This lever turns on a robot's elbow axis and passes one levelling rod's attitude to the next.

Datum: elbow axis, angles from forward and level; depth from the robot's middle plane toward the rods.

1. Two tapered bearings, 62 outside and 18 wide, at depths 126–144 and 154–172. A cap closes them: 62 spigot, six M4 on 72.
2. Rear rod eye: radius 270, 148.5°, depth 210; pin seat at 190. Top rod eye: radius 225, 55°, depth 140; pin seat at 160. Pins: 20 pilot, M12 stud.
3. Two 25 mm buffers with M6 studs at depth 64: one 128 out along a 37° line, on a face 32 to its left; one 106 out along a 72° line, on a face 6 to its right. Worst push: 9.7 kN.
4. Behind, between 155° and 320°, the upper arm sweeps up to depth 164; within 75 mm of the axis it reaches 120 all round. Behind the buffers the forearm sweeps up to depth 50, or 76 within 91 mm of the axis. Its two stops, up to depth 75, meet the buffers.
5. 300 a year.

The buffers decide the material. They sit over 100 mm behind the plate, so 9.7 kN bends their post with about 9.7 × 104 = 1000 N m. I estimate 276 MPa at its root. Grey iron could break there; ductile iron EN-GJS-500-7 yields at 300 to 320, depending on thickness. EN-GJS-400-15 won't do: it yields at about 250. The margin is thin and needs a test.

Sand casting makes plate, bosses and post in one piece. The plate starts at depth 168, clear of the arm. It is 20 mm thick with a raised rim and two windows, and its three edges are hollow arcs between the bosses. An 18 mm fin ties the post to the hub.

The hub is bored 62 from both sides and leaves a 10 mm land between the bearings, which both cups rest against. The rear boss is faced on the front and the top boss on the back, because the rods run on opposite sides of the plate.

CAD program (FreeCAD, mm):

```python
"""Triangle."""

import math
import FreeCAD as App
import Part
from FreeCAD import Vector

REAR_LINK, REAR_ANGLE = 270, 148.5  # short side of the rear parallelogram
TOP_LINK, TOP_ANGLE = 225, 55  # short side of the top parallelogram
REAR_ROD_Z, TOP_ROD_Z = 210, 140  # planes of the rods; a link's own z points to the side that they are on
FORE_UP, FORE_DOWN = 35, 100  # forearm from level; the top parallelogram would lie flat at 55 above and 125 below
OVERRUN = 2  # from the end of a range to its buffer


def polar(radius, angle, centre=(0, 0)):
    return centre[0] + radius * math.cos(math.radians(angle)), centre[1] + radius * math.sin(math.radians(angle))


def ring(count, circle, start=0, centre=(0, 0)):
    """Even places on a bolt circle."""
    return [polar(circle / 2, start + 360 * k / count, centre) for k in range(count)]


def grid(xs, ys):
    return [(x, y) for x in xs for y in ys]


def facing(origin, x_dir, z_dir):
    """The placement of a face, with its normal along z_dir."""
    return App.Placement(origin, App.Rotation(x_dir, z_dir.cross(x_dir), z_dir, "ZXY"))


def level(z, x=0, y=0):
    """A face that looks up."""
    return App.Placement(Vector(x, y, z), App.Rotation())


def under(z, x=0, y=0):
    """A face that looks down."""
    return App.Placement(Vector(x, y, z), App.Rotation(Vector(1, 0, 0), 180))


def slanted(angle, *spots):
    """Places or corners that are measured along and across a line at this angle."""
    return [(*polar(y, angle + 90, polar(x, angle)), *rest) for x, y, *rest in spots]


def flank(angle, spot, z, side):
    """A face at a place on a slanted line, that looks to the line's left (1) or right (-1)."""
    return facing(Vector(*slanted(angle, spot)[0], z), Vector(0, 0, 1), Vector(*polar(side, angle + 90), 0))


REAR_PIVOT, TOP_PIVOT = polar(REAR_LINK, REAR_ANGLE), polar(TOP_LINK, TOP_ANGLE)
STOCK = 3
DRAFT = 2
LEAD_IN = 0.6
PITCH = {3: 0.5, 4: 0.7, 5: 0.8, 6: 1, 8: 1.25, 10: 1.5, 12: 1.75, 16: 2}  # ISO 261
POINT = 140


def tapped(plane, spots, size, thread):
    """Plane, places, size, depth and thread of a group of holes."""
    return plane, spots, size, thread + 3 * PITCH[size], thread


PIVOT_BEARING = (35, 62, 18)  # ISO 355, 32007
BUFFER_STUD = 6
BOSS_R = 27
BALL_W = 25
PIN_D = 20
STUB_THREAD = 12
PIN_PILOT = 6
PIN_COLLAR = (30, 7.5)
PIN_STAND = PIN_COLLAR[1] + BALL_W / 2  # from a boss to its rod's plane


def pin_seat(plane, depth):
    """Pilot bore and thread for a rod pin."""
    return (plane, [(PIN_D, PIN_PILOT + 1)]), (plane, [(0, 0)], STUB_THREAD, depth + 6, depth)


FORE_LUG = (120, 149, 26, 75)  # from x, to x, half width and top
FORE_TAIL = (174, 185, 118)  # from angle, to angle, and radius
LINK_BUFFER, LUG_AT, TAIL_AT, POST_HEIGHT, POST_TIP, POST_DRAFT = (25, 6), 128, 106, 64, 53, 1.2
TRIANGLE_POST = (FORE_UP + OVERRUN, FORE_TAIL[0] - FORE_DOWN - OVERRUN)  # angles of its lug and tail faces


def post_corners(post):
    lug, tail = post
    front, back = FORE_LUG[2] + LINK_BUFFER[1], -LINK_BUFFER[1]
    return slanted(lug, (89, front, 3), (LUG_AT + 12, front, 3), (LUG_AT + 12, front + 20, 6)) + slanted(tail, (TAIL_AT + 16, back, 6), (TAIL_AT - 12, back, 3))


def post_holes(post):
    lug, tail = post
    faces = ((lug, (LUG_AT, FORE_LUG[2] + LINK_BUFFER[1]), -1), (tail, (TAIL_AT, -LINK_BUFFER[1]), 1))
    return [tapped(flank(angle, spot, POST_HEIGHT, side), [(0, 0)], BUFFER_STUD, 10) for angle, spot, side in faces]


TRIANGLE_BACK, TRIANGLE_FACE, TRIANGLE_RIM, TRIANGLE_HUB = 168, 188, 193, (122, 188)
CAP_D = 82
CAP_SPOTS = ring(6, 72, 30)
BEARING_LOW = 126
BEARING_GAP = 10
BEARING_HIGH = BEARING_LOW + PIVOT_BEARING[2] + BEARING_GAP
REAR_BOSS, TOP_BOSS = (166, REAR_ROD_Z - PIN_STAND), (TOP_ROD_Z + PIN_STAND, 195)
TRIANGLE_EDGES = [((-30, -22), (-120, 62), (-232, 120)), ((-232, 165), (-40, 171), (123, 206)), ((149, 172), (82, 85), (36, -12))]  # three hollow arcs
TRIANGLE_WINDOWS = [[(-172, 134, 4), (-33, 52, 7), (-14, 56, 6), (-30, 138, 8)], [(18, 60, 6), (40, 62, 7), (102, 164, 5), (4, 141, 8)]]
TRIANGLE_PAD = (-46, 155, 42, 50, 197)  # middle, size and top of the pad for a hose bracket
TRIANGLE_EYE = (-20, 182, 16)  # place and diameter of the boss on its top edge
TRIANGLE_FIN = (52, 125, 18, 126)  # angle, length, thickness and underside of the rib from the hub to the post
TRIANGLE_PARTING = (TRIANGLE_BACK + TRIANGLE_FACE) / 2
PIN_COVER_D = 44
PIN_COVER_SPOTS = ring(3, 33, 60)
TRIANGLE_FRONT_SEAT = (level(TRIANGLE_HUB[1]), [(PIVOT_BEARING[1], TRIANGLE_HUB[1] - BEARING_HIGH), (PIVOT_BEARING[1] - 6, TRIANGLE_HUB[1] - BEARING_HIGH + BEARING_GAP + 1)])
TRIANGLE_BACK_SEAT = (under(TRIANGLE_HUB[0]), [(PIVOT_BEARING[1], BEARING_HIGH - BEARING_GAP - TRIANGLE_HUB[0])])
TRIANGLE_CAP_HOLES = tapped(TRIANGLE_FRONT_SEAT[0], CAP_SPOTS, 4, 10)
TRIANGLE_REAR_SEAT, TRIANGLE_REAR_HOLE = pin_seat(level(REAR_BOSS[1], *REAR_PIVOT), 28)
TRIANGLE_TOP_SEAT, TRIANGLE_TOP_HOLE = pin_seat(under(TOP_BOSS[0], *TOP_PIVOT), 35)
TRIANGLE_COVER_SEAT = (level(TOP_BOSS[1], *TOP_PIVOT), [(PIN_COVER_D + 1, 4)])
TRIANGLE_COVER_HOLES = tapped(level(TOP_BOSS[1] - 4, *TOP_PIVOT), PIN_COVER_SPOTS, 3, 8)
TRIANGLE_PAD_HOLES = (level(TRIANGLE_PAD[4], *TRIANGLE_PAD[:2]), grid((-12, 12), (-10, 10)), 5, 31, 12)
TRIANGLE_EYE_HOLE = tapped(facing(Vector(*TRIANGLE_EYE[:2], TRIANGLE_PARTING), Vector(1, 0, 0), Vector(0, 1, 0)), [(0, 0)], 8, 15)  # takes an eyebolt when the triangle is lifted; a screw keeps it clean
TRIANGLE_POST_HOLES = post_holes(TRIANGLE_POST)


def outline(corners, z=0.0, inset=0.0):
    """A level wire through corners (x, y) or (x, y, radius), drawn in by inset all round."""
    points = [Vector(c[0], c[1], z) for c in corners]
    turn = math.copysign(1, sum(a.cross(b).z for a, b in zip(points, points[1:] + points[:1])))
    bends = []
    for k, corner in enumerate(corners):
        back, on = (points[k - 1] - points[k]).normalize(), (points[(k + 1) % len(points)] - points[k]).normalize()
        half, bisector = back.getAngle(on) / 2, (back + on).normalize()
        convex = turn * math.copysign(1, on.cross(back).z)
        at = points[k] + bisector * (convex * inset / math.sin(half))
        radius = max(corner[2] - convex * inset, 0.5) if len(corner) > 2 and corner[2] else 0
        leg = radius / math.tan(half)
        bends.append([at + back * leg, at + bisector * (radius / math.sin(half) - radius), at + on * leg] if radius else [at])
    edges = []
    for bend, following in zip(bends, bends[1:] + bends[:1]):
        if len(bend) > 1:
            edges.append(Part.Arc(*bend).toShape())
        edges.append(Part.LineSegment(bend[-1], following[0]).toShape())
    return Part.Wire(edges)


def oblong(size, radius, centre=(0, 0)):
    """The corners of a rectangle, rounded if a radius is given."""
    return [(centre[0] + i * size[0] / 2, centre[1] + j * size[1] / 2, radius) for i, j in ((-1, -1), (1, -1), (1, 1), (-1, 1))]


def turned(profile, plane):
    """The solid of a profile (radius, height) about the plane's normal."""
    face = Part.Face(outline(profile))
    face.rotate(Vector(0, 0, 0), Vector(1, 0, 0), 90)
    return face.revolve(Vector(0, 0, 0), Vector(0, 0, 1), 360).transformed(plane.toMatrix())


def boss(d, height, plane, edge=2, draft=DRAFT):
    """A drafted round boss that stands on the plane; d is its size at the top."""
    return turned([(0, 0), (d / 2 + height * math.tan(math.radians(draft)), 0), (d / 2, height, edge), (0, height)], plane)


def pad(corners, foot, top, edge, draft=DRAFT):
    """A drafted pad from its foot, with these corners, up or down to its top, the top edge rounded."""
    inset = abs(top - foot) * math.tan(math.radians(draft))
    solid = Part.makeLoft([outline(corners, foot), outline(corners, top, inset)], True, True)
    return solid.makeFillet(edge, [e for e in solid.Edges if all(abs(v.Z - top) < 1e-4 for v in e.Vertexes)])


def drills(*groups, above=4):
    """The room that each hole takes, with its thread and the drill's point."""
    tools = []
    for plane, spots, d, depth, thread in groups:
        core = (d - PITCH[d]) / 2
        profile = [(0, -depth - core / math.tan(math.radians(POINT / 2))), (core, -depth), (core, -thread), (d / 2, -thread), (d / 2, above), (0, above)]
        tools += [turned(profile, plane * level(0, x, y)) for x, y in spots]
    return tools


def bores(*seats, above=STOCK + 1):
    """The room that each stepped bore takes, with a lead-in at every step."""
    tools = []
    for plane, steps in seats:
        profile, top = [(0, above), (steps[0][0] / 2 + LEAD_IN, above)], 0
        for d, depth in steps:
            profile += [(d / 2 + LEAD_IN, -top), (d / 2, -top - LEAD_IN), (d / 2, -depth)]
            top = depth
        tools.append(turned([*profile, (0, -top)], plane))
    return tools


def faced(plane, d, above=STOCK + 1):
    """The stock that comes off a round face."""
    return Part.makeCylinder(d / 2, above).transformed(plane.toMatrix())


def drafted(corners, tip, root):
    """A post that has these corners at its buffers' height, and grows toward its root."""
    slope = math.tan(math.radians(POST_DRAFT))
    return Part.makeLoft([outline(corners, z, slope * (POST_HEIGHT - z)) for z in (tip, root)], True, True)


def triangle_face(z, inset):
    """Three hollow arcs, joined inside the bosses."""
    middle, arcs = Vector(-25, 110, z), []
    for points in TRIANGLE_EDGES:
        points = [Vector(x, y, z) for x, y in points]
        across = (points[2] - points[0]).normalize().cross(Vector(0, 0, 1))
        across = across * math.copysign(inset, across.dot(middle - points[1]))
        arcs.append([p + across for p in points])
    edges = []
    for a, b in zip(arcs, arcs[1:] + arcs[:1]):
        edges += [Part.Arc(*a).toShape(), Part.LineSegment(a[2], b[0]).toShape()]
    return Part.Wire(edges)


def triangle_casting():
    z, x, y = TRIANGLE_PARTING, *TRIANGLE_PAD[:2]
    plate = Part.makeLoft([triangle_face(h, inset) for h, inset in ((TRIANGLE_BACK, 2.5), (TRIANGLE_BACK + 2, 0.5), (z, 0), (TRIANGLE_RIM - 2, 0.7), (TRIANGLE_RIM, 2.5))], True, True)
    plate = plate.cut(Part.makeLoft([triangle_face(TRIANGLE_FACE, 11), triangle_face(TRIANGLE_RIM + 1, 7)], True))  # leaves a rim all round
    for window in TRIANGLE_WINDOWS:
        plate = plate.cut(Part.makeLoft([outline(window, h, inset) for h, inset in ((TRIANGLE_BACK, -2.5), (TRIANGLE_BACK + 2, -0.5), (z, 0), (TRIANGLE_FACE - 2, -0.5), (TRIANGLE_FACE + 1, -3.5))], True, True))
    for at, d, (low, high) in (((0, 0), CAP_D + 1, (TRIANGLE_HUB[0] - 2, TRIANGLE_RIM + 1)), (REAR_PIVOT, 2 * BOSS_R, (REAR_BOSS[0], TRIANGLE_RIM + 1)), (TOP_PIVOT, 2 * BOSS_R, (TOP_BOSS[0] - 2, TOP_BOSS[1]))):
        plate = plate.fuse(turned([(0, low), (d / 2 - 1, low, 2), (d / 2 + 0.6, z), (d / 2, high, 2), (0, high)], level(0, *at)))
    block = oblong(TRIANGLE_PAD[2:4], 4, (x, y))
    plate = plate.fuse([pad(block, z, TRIANGLE_PAD[4], 1.5), pad(block, z, TRIANGLE_BACK - 1, 1.5)])
    plate = plate.fuse(boss(TRIANGLE_EYE[2], 18, TRIANGLE_EYE_HOLE[0] * level(-18), 1))
    angle, length, thickness, low = TRIANGLE_FIN
    fin = slanted(angle, *oblong((length - CAP_D / 3, thickness), 4, ((length + CAP_D / 3) / 2, 0)))
    plate = plate.fuse([drafted(post_corners(TRIANGLE_POST), POST_TIP, z + 3), pad(fin, z + 3, low, 2, POST_DRAFT)]).removeSplitter()
    core = PIVOT_BEARING[1] / 2 - 6
    return plate.cut(turned([(0, TRIANGLE_HUB[0] - 3), (core + 2, TRIANGLE_HUB[0] - 3), (core - 1, z), (core, TRIANGLE_RIM + 2), (0, TRIANGLE_RIM + 2)], level(0)))


plate = triangle_casting()
plate = plate.cut([faced(TRIANGLE_FRONT_SEAT[0], CAP_D + 4, 8), faced(TRIANGLE_BACK_SEAT[0], CAP_D + 10), faced(TRIANGLE_REAR_SEAT[0], 2 * BOSS_R + 4, 6), faced(TRIANGLE_TOP_SEAT[0], 2 * BOSS_R + 10)])
plate = plate.cut(bores(TRIANGLE_FRONT_SEAT, TRIANGLE_BACK_SEAT, TRIANGLE_REAR_SEAT, TRIANGLE_TOP_SEAT, TRIANGLE_COVER_SEAT))
plate = plate.cut(drills(TRIANGLE_CAP_HOLES, TRIANGLE_REAR_HOLE, TRIANGLE_TOP_HOLE, TRIANGLE_COVER_HOLES, TRIANGLE_PAD_HOLES, TRIANGLE_EYE_HOLE, *TRIANGLE_POST_HOLES))

result = plate.removeSplitter()
Part.show(result)
```
